- Vessel of a 10 L carboy for water and reagents; the level must show through, with marks for litres and US quarts drawn off.
- Datum: floor and neck axis.
- Lid: thread 100 mm major, 5.08 mm pitch; closed, it spans heights 377 to 400 mm. Its seal ring wedges into a round 86 mm mouth, rim at 395.5 mm.
- Outlet boss: 25.3 mm pilot, 4 mm long, to be fused in; 35 mm flange; axis level, facing forward at 33 mm height; the flange seats 98 mm ahead of the neck axis.
- Handle: two steel eyes, 11.3 mm inside, from strip 18 mm wide, centred 83 mm before and behind the axis at 366.5 mm, hinging about the fore-and-aft line. Each pulls up with 165 N.
- Tap barrel: 34 mm across, 169.5 mm ahead of the axis; its stem is screwed out and withdrawn upward. The stem's lever sweeps 53 mm round the barrel's axis, at heights of 53 to 69 mm when shut, and climbs 12 mm before the thread lets go.
- Width limit 200 mm.
- Steam at 121 °C, empty and with the lid off its thread; ethanol and bleach wipes.
- 20,000 a year.

Natural PP bears the steam and shows the level. At 20,000 a year I blow mould it with a 3 mm wall, parted through neck, lugs and outlet, which all lie in one plane.

The tank is 176 mm wide and comes 149 mm forward, 3 mm short of the barrel's back, so the stem can rise. Below, the plinth steps back to 95 mm and makes room for the tap. A flat pad, 38 mm across, seats the boss's flange round a drilled 25 mm hole, 0.3 mm under the pilot so that there is material to fuse.

The lugs are 5.5 mm thick, under two walls, so they pinch solid. Each slot is 20 mm long, and the bar above it is rounded underneath to fit the eye.

A blown neck is not round enough for a wedge seal, so the mouth is faced, bored to 86 mm and chamfered. The base is arched 4 mm and has a 2 mm channel along the seam, which leaves four pads to stand on.

CAD program (build123d, mm):

```python
"""Body."""

from functools import cache
from itertools import pairwise
from math import copysign, cos, pi, radians, sin, sqrt, tan
from build123d import *

WALL = 3
ROWS = [
    (80, 6.5, -95, -10, 126, -10, 0),  # plinth
    (80, 6.5, -95, 25, 126, 10, 0),
    (80, 6.5, -95, 62, 126, 24, 0),
    (80, 6.5, -95, 69, 126, 31, 0),
    (83, 7, -108, 76, 129, 37, 0),  # chin
    (88, 8, -148, 113, 132, 47, 0),
    (88, 8, -150, 150, 131, 84, 0),  # tank
    (88, 8, -142, 235, 117, 198, 0),
    (86, 7.5, -130, 290, 99, 283, 4),
    (83, 6.5, -121, 325, 95, 336, 11),  # shoulder
    (79, 3.5, -95, 333, 86, 347, 14),
    (74, 2.2, -79, 334, 76, 350, 14),  # dome
    (73, 2.2, -76, 343, 74, 356, 10),
    (67, 2, -67, 364, 67, 366, 2),
    (55, 2, -55, 373, 55, 373, 0),
    (42, 2, -42, 377, 42, 377, 0),
]
RING_POINTS = 56
HEEL_R = 12
ARCH_Y, ARCH_R, ARCH_H = 15, 500, 4  # the base is pushed up from side to side
CHANNEL_R, CHANNEL_H = 15, 2  # the tail weld lies in a channel, so that it stands on four pads
RECESS = [(140, 296), (100, 290), (62, 276), (22, 254), (-20, 223), (-50, 184), (-55, 146), (-21, 107), (42, 85), (100, 82), (140, 84)]  # y, z
RECESS_DEPTH, RECESS_COVE, RECESS_RIM = 4, 12, 5
LUG_T, LUG_R, LUG_Y, LUG_Z, LUG_FOOT = 5.5, 13, 91, 358, 325
CREASE = 1.4
SLOT_L, SLOT_H, SLOT_Z, EYE_PLAY = 20, 6, 360, 0.2
LITRES = [291, 262, 234.5, 208, 182, 157, 132]  # heights of the ticks, 0 to 6 drawn off
QUARTS = [291, 263.5, 237.5, 212, 187.5, 163.5, 140]
TICK_X, TICK_L, TICK_R, TICK_H = 5, 23, 1.2, 0.5
SEAM_W, SEAM_H, SEAM_FROM = 0.8, 0.25, 75
OUTLET_Z, PAD_Y, PAD_D, PAD_SLOPE, HOLE_D = 33, -98, 38, 40, 25
NECK_D = 100
NECK_Z = (376.5, 391)
RIM_D = 91
RIM_H = 2
RIM_Z = 395.5
MOUTH_D, MOUTH_LEAD, MOUTH_ANGLE = 86, 0.7, 60  # faced, bored and chamfered after blowing
COLLAR_D, COLLAR_Z = 106, 374.5
STRAP_T = 1.25
LEG_Y = 83
EYE_Z = 366.5
EYE_R = 6.3


def ring(half, fullness, front_y, front_z, back_y, back_z, droop):
    """Points round one row of the body, from the front seam."""
    points = []
    for turn in (2 * pi * k / RING_POINTS for k in range(RING_POINTS)):
        along, out = (1 + cos(turn)) / 2, 1 - abs(cos(turn)) ** fullness
        points.append(Vector(copysign(half * sqrt(out), sin(turn)), back_y + (front_y - back_y) * along, back_z + (front_z - back_z) * along - droop * out))
    return points


def rings(inset):
    """Rings of points through ROWS, with the corners between rows rounded, lying inset under the outside."""
    rows = ROWS
    for _ in range(2):
        rows = [rows[0], *([p + (q - p) * t for p, q in zip(a, b)] for a, b in pairwise(rows) for t in (0.25, 0.75)), rows[-1]]
    outer = [ring(*row) for row in rows]
    return [[point - (here[(k + 1) % len(here)] - here[k - 1]).cross(above[k] - below[k]).normalized() * inset for k, point in enumerate(here)]
            for below, here, above in zip([outer[0], *outer], outer, [*outer[1:], outer[-1]])]


@cache
def skin(inset):
    return Solid.make_loft([Wire(Edge.make_spline(points, periodic=True, parameters=list(range(len(points) + 1)))) for points in rings(inset)])


@cache
def vessel(inset):
    """Plinth, tank, dome and neck as a solid: the outside at inset 0, the room at WALL."""
    with BuildPart() as recess:
        with BuildSketch(Plane.YZ):
            with BuildLine():
                Spline(RECESS)
                Line(RECESS[-1], RECESS[0])
            make_face()
            offset(amount=inset)
        extrude(amount=130, both=True)
        add(skin(inset + RECESS_DEPTH), mode=Mode.SUBTRACT)
        fillet(recess.faces().filter_by(GeomType.BSPLINE).edges(), RECESS_COVE + inset)
    with BuildPart() as part:
        add(skin(inset))
        split(bisect_by=Plane.XY.offset(inset))
        fillet(part.faces().sort_by(Axis.Z)[0].edges(), HEEL_R - inset)
        with Locations((0, ARCH_Y, ARCH_H - ARCH_R)):
            Cylinder(ARCH_R + inset, 200, rotation=(0, 90, 180), mode=Mode.SUBTRACT)
        with Locations((0, 0, CHANNEL_H - CHANNEL_R)):
            Cylinder(CHANNEL_R + inset, 300, rotation=(90, 0, 0), mode=Mode.SUBTRACT)
        add(recess.part, mode=Mode.SUBTRACT)
        if inset == 0:
            fillet(part.edges(Select.NEW), RECESS_RIM)
        with BuildSketch(Plane.XZ) as neck:  # collar, thread and sealing rim
            Polygon((0, COLLAR_Z - 12), (COLLAR_D / 2, COLLAR_Z - 12), (COLLAR_D / 2, COLLAR_Z), (NECK_D / 2, NECK_Z[0] - 1), (NECK_D / 2, NECK_Z[1]),
                    (RIM_D / 2, RIM_Z - RIM_H), (RIM_D / 2, RIM_Z + 20), (0, RIM_Z + 20), align=None)
            fillet([v for v in neck.vertices() if v.Y in (NECK_Z[0] - 1, RIM_Z - RIM_H)], 2)
            mirror(about=Plane.YZ)
            offset(amount=-inset)
            split(bisect_by=Plane.YZ)
        revolve(axis=Axis.Z)
        with BuildSketch(Plane.XZ.offset(-PAD_Y - inset)):  # flat pad for the boss
            with Locations((0, OUTLET_Z)):
                Circle(PAD_D / 2 - inset * tan(radians(45 - PAD_SLOPE / 2)))
        extrude(amount=-7, taper=-PAD_SLOPE)
    return part.part


def tick(side, z):
    """A line of the scale: engraved in the mould, it stands a little proud of the front."""
    hits = [skin(0).find_intersection_points(Axis((side * (TICK_X + k * TICK_L / 2), -200, z), (0, 1, 0)))[0] for k in range(3)]
    path = Edge.make_three_point_arc(*(point - normal * (TICK_R - TICK_H) for point, normal in hits))
    return Solid.sweep(Face(Wire.make_circle(TICK_R, Plane(path @ 0, z_dir=path % 0))), path)


def crease(at):
    """The V that is left inside where the mould pinches a lug shut, at that point of the rings."""
    path = Edge.make_spline([p for p in (points[at] for points in rings(WALL)) if abs(p.Y) < LUG_Y and LUG_FOOT < p.Z < LUG_Z + LUG_R - WALL])
    with BuildPart() as part:
        with BuildSketch(Plane(path @ 0, (1, 0, 0), path % 0)):
            RegularPolygon(CREASE, 4)
        sweep(path=path)
    return part.part


@cache
def blown():
    """The outside of the body as it leaves the mould, with its neck still long."""
    with BuildPart() as slot:  # the bar over it is rounded to the strap's eye
        with BuildSketch(Plane.YZ), Locations((LEG_Y, SLOT_Z)):
            RectangleRounded(SLOT_L, SLOT_H, 1)
        extrude(amount=LUG_T, both=True, taper=-2)
        with Locations((0, LEG_Y, EYE_Z)):
            Cylinder(EYE_R - STRAP_T / 2 - EYE_PLAY, 2 * SLOT_L, rotation=(90, 0, 0), mode=Mode.SUBTRACT)
    with BuildPart() as lug:
        with BuildSketch(Plane.YZ) as ear:
            with Locations((LUG_Y, LUG_Z)):
                Circle(LUG_R)
            Polygon((COLLAR_D / 2, LUG_FOOT), (LUG_Y + 1, LUG_FOOT), (LUG_Y + 3, LUG_Z), (LUG_Y, LUG_Z + LUG_R), (COLLAR_D / 2, LUG_Z + LUG_R), align=None)
            fillet(ear.vertices().sort_by(Axis.X)[-1], 10)
        extrude(amount=LUG_T / 2, both=True)
        fillet(lug.faces().filter_by(Axis.X).edges().filter_by(lambda e: e.center().Y > COLLAR_D / 2 + 1 and e.center().Z > LUG_FOOT + 1), LUG_T / 2 - 0.5)
        add(slot.part, mode=Mode.SUBTRACT)
    with BuildPart() as part:
        add(vessel(0))
        add([lug.part, lug.part.mirror(Plane.XZ)])
        add([tick(side, z) for side, heights in ((1, LITRES), (-1, QUARTS)) for z in heights])
        add(skin(-SEAM_H) & Solid.make_box(SEAM_W, 100, LUG_Z - SEAM_FROM, Plane((-SEAM_W / 2, -LUG_Y - 100, SEAM_FROM))))  # mould seam
    return part.part


*outside, mouth = blown().split(Plane.XY.offset(RIM_Z), Keep.BOTTOM).faces().sort_by(Axis.Z)
*inside, bore = vessel(WALL).split(Plane.XY.offset(RIM_Z), Keep.BOTTOM).faces().sort_by(Axis.Z)
with BuildPart() as part:
    add(Solid(Shell([*outside, *inside, Face(mouth.outer_wire(), [bore.outer_wire()])])))
    add([crease(0), crease(RING_POINTS // 2)], mode=Mode.SUBTRACT)
    with Locations(Plane.XZ.offset(-PAD_Y) * Pos(0, OUTLET_Z)):
        Hole(HOLE_D / 2, 3 * WALL)
    with Locations((0, 0, RIM_Z)):
        CounterSinkHole(MOUTH_D / 2, MOUTH_D / 2 + MOUTH_LEAD, 2 * WALL, MOUTH_ANGLE)

result = part.part
```
